A flexible conduit, 19.5 mm outside, brings air and signals over a robot's wrist to its gripper. Something has to hold its end on the gripper's roof, and let go again when the conduit is changed.

The roof is 1.5 mm sheet. Two M4 clearance holes in it lie at (0, 2) and (0, 19); both sides of the sheet can be reached. The roof ends at x = 12, and beyond that edge the hoses drop to the valves. The conduit's axis must therefore pass through (24, −15, 22), z being up from the roof, in the x direction and dipping 21° towards +x. Behind, a rubber ring round the gripper's post begins at x = −39.

The conduit whips about as the wrist turns; count on 20 N in any direction. We make 500 grippers a year.

The conduit has to be held out past the roof's edge and at an angle, which makes an awkward shape for a mould or a mill. Printed from black PA12 powder, the slanted ring costs no more than a straight one.

A slit ring, 20 mm long and 27.5 mm outside, takes the conduit. An M3 screw through two lugs draws the 2 mm slit shut, so the conduit comes out without touching the foot.

A Ø15 stem leans from the foot to the ring. The pull acts about 21 mm from where the stem leaves the foot: 20 × 21 / 331 mm³ = 1.3 MPa for the full round, and a little more where its underside is cut flat at the roof. The stem is stiff rather than highly loaded.

The foot is 20 x 48 mm and 8 mm thick, and ends 2 mm short of the roof's edge. Its two Ø4.5 holes lie to one side of the stem, where a key reaches the screws.

The part in build123d (millimetres):

```python
"""Gripper conduit holder."""

from functools import cache
from math import asin, atan2, cos, hypot, pi, radians, sin, tan
from types import SimpleNamespace as Sizes
from build123d import *

THREAD = {
    3: Sizes(pitch=0.5, drill=2.5, clear=3.4, head=5.5, seat=6, key=2.5, depth=8),
    4: Sizes(pitch=0.7, drill=3.3, clear=4.5, head=7, seat=8, key=3, depth=10),
    5: Sizes(pitch=0.8, drill=4.2, clear=5.5, head=8.5, seat=9.5, key=4, depth=12),
    6: Sizes(pitch=1, drill=5, clear=6.6, head=10, seat=11, key=5, depth=14),
    10: Sizes(pitch=1.5, drill=8.5, clear=11, head=16, seat=18, key=8, depth=20),
    12: Sizes(pitch=1.75, drill=10.2, clear=14, head=18, seat=20, key=10, depth=24),
}
STAND_SCREWS = [(0, 2), (0, 19)]
STAND_STEM = -15
STAND_FOOT = 8
CONDUIT_D = 19.5
HOOD_HOLDER = ((24, -15, 22), 21, 0)
CLAMP_SLIT, CLAMP_LUG, CLAMP_SCREW = 2, 5, (0, 17.5)


def point(axis, level, uv):
    xyz = list(uv)
    xyz.insert("XYZ".index(axis[-1]), level)
    return Vector(*xyz)


def outward(way):
    return point(way, 1 if way[0] == "+" else -1, (0, 0))


def spot(face, uv=(0, 0)):
    """The place at a point of a face, z out of the face."""
    way, level = face
    return Plane(point(way, level, uv), (0, 1, 0) if way[1] == "X" else (1, 0, 0), outward(way)).location


def arcs(outline, inset=0):
    """Start, middle and end of the arc on each circle of an outline, and its radius."""
    circles = [(u, v, r - inset) for u, v, r in outline]
    heading = [atan2(b[1] - a[1], b[0] - a[0]) + asin((a[2] - b[2]) / hypot(b[0] - a[0], b[1] - a[1]))
               for a, b in zip(circles, circles[1:] + circles[:1])]
    found = []
    for k, (u, v, r) in enumerate(circles):
        turn = (heading[k] - heading[k - 1]) % (2 * pi) - (2 * pi if r < 0 else 0)
        angles = [heading[k - 1] + turn * share for share in (0, 0.5, 1)]
        found.append((*[(u + r * sin(a), v - r * cos(a)) for a in angles], r))
    return found


def loop(outline, axis="Z", level=0, inset=0):
    bends = [[point(axis, level, p) for p in arc[:3]] for arc in arcs(outline, inset)]
    edges = []
    for bend, following in zip(bends, bends[1:] + bends[:1]):
        edges += [Edge.make_three_point_arc(*bend), Edge.make_line(bend[2], following[0])]
    return Wire(edges)


def prism(outline, axis, start, end, inset=0, draft=0, edge=0, both=False):
    """An outline drawn from one level to another; edge rounds the far end, or both."""
    with BuildPart() as shape:
        extrude(Face(loop(outline, axis, start, inset)), abs(end - start), point(axis, end - start, (0, 0)).normalized())
    solid = shape.part.solid()
    if draft:
        solid = Solid.make_loft([loop(outline, axis, start, inset), loop(outline, axis, end, inset + abs(end - start) * tan(radians(draft)))], True)
    if edge:
        k = "XYZ".index(axis)
        ends = (start, end) if both else (end,)
        solid = solid.fillet(edge, [e for e in solid.edges() if any(abs(tuple(e @ 0.5)[k] - at) < 1e-4 for at in ends)])
    return solid


def rod(axis, uv, d, start, end, end_d=None):
    plane = Plane(spot((("+" if end > start else "-") + axis, start), uv))
    return Solid.make_cone(d / 2, end_d / 2, abs(end - start), plane) if end_d else Solid.make_cylinder(d / 2, abs(end - start), plane)


def block(x0, y0, z0, x1, y1, z1):
    return Solid.make_box(abs(x1 - x0), abs(y1 - y0), abs(z1 - z0), Plane((min(x0, x1), min(y0, y1), min(z0, z1))))


def remove(*solids):
    add(list(solids), mode=Mode.SUBTRACT)


def holes(points, d):
    with Locations(*points):
        Circle(d / 2, mode=Mode.SUBTRACT)


def clamp_ring(centre, dip, yaw):
    """Where a holder's ring lies, x along the conduit."""
    return Pos(*centre) * Rot(0, 0, yaw) * Rot(0, dip, 0)


def conduit_holder(centre, dip, yaw):
    """A slit ring on a stem; its screw draws it shut on the conduit."""
    ring = clamp_ring(centre, dip, yaw)
    root, neck = Vector(0, STAND_STEM, 0), (ring * Pos(0, 0, -CONDUIT_D / 2)).position
    with BuildPart() as holder:
        with BuildSketch():
            RectangleRounded(20, 48, 5)
            holes(STAND_SCREWS, THREAD[4].clear)
        extrude(amount=STAND_FOOT)
        add(Solid.make_cylinder(7.5, (neck - root).length, Plane(root, z_dir=neck - root)))
        split(bisect_by=Plane.XY)
        add(rod("X", (0, 0), CONDUIT_D + 8, -10, 10).moved(ring))
        add(prism([(0, CONDUIT_D / 2, 8), (*CLAMP_SCREW, 4.5)], "Y", -CLAMP_LUG, CLAMP_LUG).moved(ring))
        slit, screw = block(-12, -CLAMP_SLIT / 2, 0, 12, CLAMP_SLIT / 2, 25), rod("Y", CLAMP_SCREW, THREAD[3].clear, -CLAMP_LUG, CLAMP_LUG)
        remove(*[tool.moved(ring) for tool in (rod("X", (0, 0), CONDUIT_D, -16, 16), slit, screw)])
    return holder.part


@cache
def make_gripper_conduit_holder():
    return conduit_holder(*HOOD_HOLDER)


result = make_gripper_conduit_holder()
```
